This panel closes the front of a snow-plough robot's hull and carries the blade. Datum: x from the middle (+ left), y rearward from the front face, z from the floor, s down the lower slope from its top. In mm:
- Walls 417.3 apart; outer face through y/z 184/456, 134/456, 0/399, 0/305, 172/107, 222/107.
- Deck, M6 from above: x 0, ±80, y 167. Belly, M6 from below: x 0, ±42, y 205.
- Corner bars, M8, x ±189: 58 and 108 up the upper slope; s 56, 106, 156, 206; also 131, left only.
- Rails, M5 from inside: x ±125.5, ±154.5, s 71, 191. Rail caps, M5 from outside: x ±126.5, ±153.5, s 25, 237.
- Blade mount, M10, x/s: ±48/72, ±54/25, ±15/173; 1,920 N back at the blade's edge, on the floor, which reaches the bracket's lugs as 5,200 N back at z 181 and 3,280 N forward at z 286; spread by a plate behind.
- Salt slush; 2 a year.

The outer face has four corners and must keep slush out, so I make it from one sheet with four bends and no seam across the nose. Aluminium 5052-H32 takes an 8 mm inside radius at 4.76 mm thickness, where 6061-T6 could crack.

The sheet is 416 mm wide. That leaves 0.65 mm at each wall for sealant. The top and bottom edges become 50 mm flanges, which give the deck and belly screws a flat seat.

Nobody can hold a nut under the closed deck, so the three rim holes are 8.7 mm for clinch nuts. The rail caps screw in from outside, and their eight holes are tapped M5 in the sheet. All other screws pass through clearance holes into threads in the neighbouring parts. The blade's force therefore never hangs on a thread in this sheet. Seven 4 mm spare holes are cut as well, and slush must not enter there. The corner bars cover the five on the lower slope. One of these meets the right bar's empty middle hole, which runs right through, so a sealing patch shuts it at the back of the bar. The two in the upright face get patches on the inside of the sheet.

CAD program (FreeCAD, mm):

```python
"""Nose panel."""

import math
import FreeCAD as App
import Part
from FreeCAD import Vector

T5 = 4.76
T6 = 6.35
CLEAR = {5: 5.5, 6: 6.6, 8: 9, 10: 11}  # clearance holes
CLINCH_HOLE = 8.7
SIDES = {"left": 1, "right": -1}
HULL_HALF = 215
HULL_IN = HULL_HALF - T6
PANEL_WIDTH = 416
BELLY_Z, DECK_TOP = 112, 464
DECK_Z = DECK_TOP - T6
GASKET_GAP = 1.6
RIM_Z = DECK_Z - GASKET_GAP
BEND_R, FLANGE, FLANGE_SCREW = 8, 50, 33
BROW_Z, CHIN_Z = 399, 305  # the upright face of the nose
UPPER_SLOPE, LOWER_SLOPE = 23, 41  # from level, from upright
NOSE_TOP_Y = (RIM_Z - BROW_Z) / math.tan(math.radians(UPPER_SLOPE))
NOSE_FOOT_Y = (CHIN_Z - BELLY_Z + T5) * math.tan(math.radians(LOWER_SLOPE))
NOSE = [(NOSE_TOP_Y + FLANGE, RIM_Z), (NOSE_TOP_Y, RIM_Z), (0, BROW_Z), (0, CHIN_Z), (NOSE_FOOT_Y, BELLY_Z - T5), (NOSE_FOOT_Y + FLANGE, BELLY_Z - T5)]
FLANGE_X, CHIN_X = (-80, 0, 80), (-42, 0, 42)
BAR_HOLE = 20
BAR_X = HULL_IN - BAR_HOLE
BARS = {"Corner block": (-25, 25), "Nose bar": (-75, -25, 0, 25, 75)}  # panel screws
UPPER_BLOCK_S, NOSE_BAR_S = 83, 131  # along the slopes from the upright face
NOSE_SPARE_S, NOSE_SPARE_Z, SPARE_D = (81, 131, 181), 350, 4
RAIL_X = 140
RAIL_SCREW_X = 14.5
NOSE_RAIL, NOSE_RAIL_SCREWS = 180, (-60, 60)
END_SCREW_X = 13.5
END_SCREW_Y = 16
BRACKET_BOLT_X = 48
BRACKET_BOLT_S = (72, 173)
BOSS_AT = (54, -25)
PEDESTAL_BOLT_X = 15
X, Y, Z = Vector(1, 0, 0), Vector(0, 1, 0), Vector(0, 0, 1)


def aim(at, way):
    """A place whose z axis points along way."""
    return App.Placement(at, App.Rotation(X, way.cross(X), way, "ZXY"))


def shift(x, y):
    return App.Placement(Vector(x, y, 0), App.Rotation())


def polar(centre, r, degrees):
    return centre[0] + r * math.cos(math.radians(degrees)), centre[1] + r * math.sin(math.radians(degrees))


def heading(a, b):
    return math.degrees(math.atan2(b[1] - a[1], b[0] - a[0]))


def inset(points, by):
    """The open line of points moved to its left."""
    ways = [heading(a, b) for a, b in zip(points, points[1:])]
    turns = [(a, (b - a + 180) % 360 - 180) for a, b in zip(ways[:1] + ways, ways + ways[-1:])]
    return [polar(p, by / math.cos(math.radians(turn / 2)), a + turn / 2 + 90) for p, (a, turn) in zip(points, turns)]


CHIN = aim(Vector(0, 0, CHIN_Z), Vector(0, *polar((0, 0), 1, 180 + LOWER_SLOPE)))
FOREHEAD = aim(Vector(0, 0, BROW_Z), Vector(0, *polar((0, 0), 1, 90 + UPPER_SLOPE)))


def panel_screws(panel, bar, mid):
    """Screws from a panel into its corner bars. The middle one of the nose bar is fitted on the left only."""
    return [panel * shift(s * BAR_X, mid + k) for s in SIDES.values() for k in BARS[bar]
            if (bar, k, s) != ("Nose bar", 0, -1)]


def rail_places(panel, middle):
    return [panel * shift(s * RAIL_X, middle) for s in SIDES.values()]


def rail_screws(screws):
    return [(s * RAIL_SCREW_X, y) for y in screws for s in SIDES.values()]


def rail_ends(rails, length):
    return [rail * App.Placement(Vector(0, 0, 0), App.Rotation(Z, turn)) * shift(0, length / 2) for rail in rails for turn in (0, 180)]


def end_screws(ends):
    return [end * shift(s * END_SCREW_X, END_SCREW_Y) for end in ends for s in SIDES.values()]


NOSE_RAILS = rail_places(CHIN, -NOSE_BAR_S)
BRACKET_BOLTS = [(s * BRACKET_BOLT_X, -down) for down in BRACKET_BOLT_S for s in SIDES.values()]
INSIDE_BOLTS = [(s * x, y) for x, y in ((PEDESTAL_BOLT_X, -BRACKET_BOLT_S[1]), BOSS_AT) for s in SIDES.values()]
NOSE_RIM_SCREWS = [(x, NOSE_TOP_Y + FLANGE_SCREW) for x in FLANGE_X]
NOSE_FOOT_SCREWS = [(x, NOSE_FOOT_Y + FLANGE_SCREW) for x in CHIN_X]


def sink(spots, d, depth):
    """Holes down from these places."""
    return [Part.makeCylinder(d / 2, depth, spot.Base, spot.Rotation.multVec(Vector(0, 0, -1))) for spot in spots]


def level(points, z, way=Z):
    return [aim(Vector(x, y, z), way) for x, y in points]


def rounded(points, r):
    """The edges of an open line with its corners rounded."""
    edges, start = [], points[0]
    for a, p, b in zip(points, points[1:], points[2:]):
        back, on = (a - p).normalize(), (b - p).normalize()
        half = back.getAngle(on) / 2
        first, last = p + back * (r / math.tan(half)), p + on * (r / math.tan(half))
        middle = p + (back + on).normalize() * (r / math.sin(half) - r)
        edges += [Part.LineSegment(start, first).toShape(), Part.Arc(first, middle, last).toShape()]
        start = last
    return edges + [Part.LineSegment(start, points[-1]).toShape()]


def folded(points, t, r, width):
    """A sheet whose outer face runs through the points, in the plane YZ."""
    outer = [Vector(-width / 2, y, z) for y, z in points]
    inner = [Vector(-width / 2, y, z) for y, z in inset(points, t)]
    edges = rounded(outer, r + t)
    edges.append(Part.LineSegment(outer[-1], inner[-1]).toShape())
    edges += rounded(inner[::-1], r)
    edges.append(Part.LineSegment(inner[0], outer[0]).toShape())
    return Part.Face(Part.Wire(edges)).extrude(Vector(width, 0, 0))


def nose_holes():
    """Places and diameters of the holes that are cut in the flat."""
    return [(panel_screws(FOREHEAD, "Corner block", UPPER_BLOCK_S) + panel_screws(CHIN, "Nose bar", -NOSE_BAR_S), CLEAR[8]),
            ([CHIN * shift(s * BAR_X, -down) for s in SIDES.values() for down in NOSE_SPARE_S if (s, down) != (1, NOSE_BAR_S)], SPARE_D),
            ([aim(Vector(s * BAR_X, 0, NOSE_SPARE_Z), -Y) for s in SIDES.values()], SPARE_D),
            ([rail * shift(*p) for rail in NOSE_RAILS for p in rail_screws(NOSE_RAIL_SCREWS)], CLEAR[5]),
            ([CHIN * shift(*p) for p in BRACKET_BOLTS[:2] + INSIDE_BOLTS], CLEAR[10]),
            (level(NOSE_RIM_SCREWS, RIM_Z), CLINCH_HOLE), (level(NOSE_FOOT_SCREWS, BELLY_Z - T5, -Z), CLEAR[6])]


nose = folded(NOSE, T5, BEND_R, PANEL_WIDTH)
holes = []
for spots, d in nose_holes():
    holes += sink(spots, d, T5)
holes += sink(end_screws(rail_ends(NOSE_RAILS, NOSE_RAIL)), 5, T5)  # M5

result = nose.cut(holes)
Part.show(result)
```
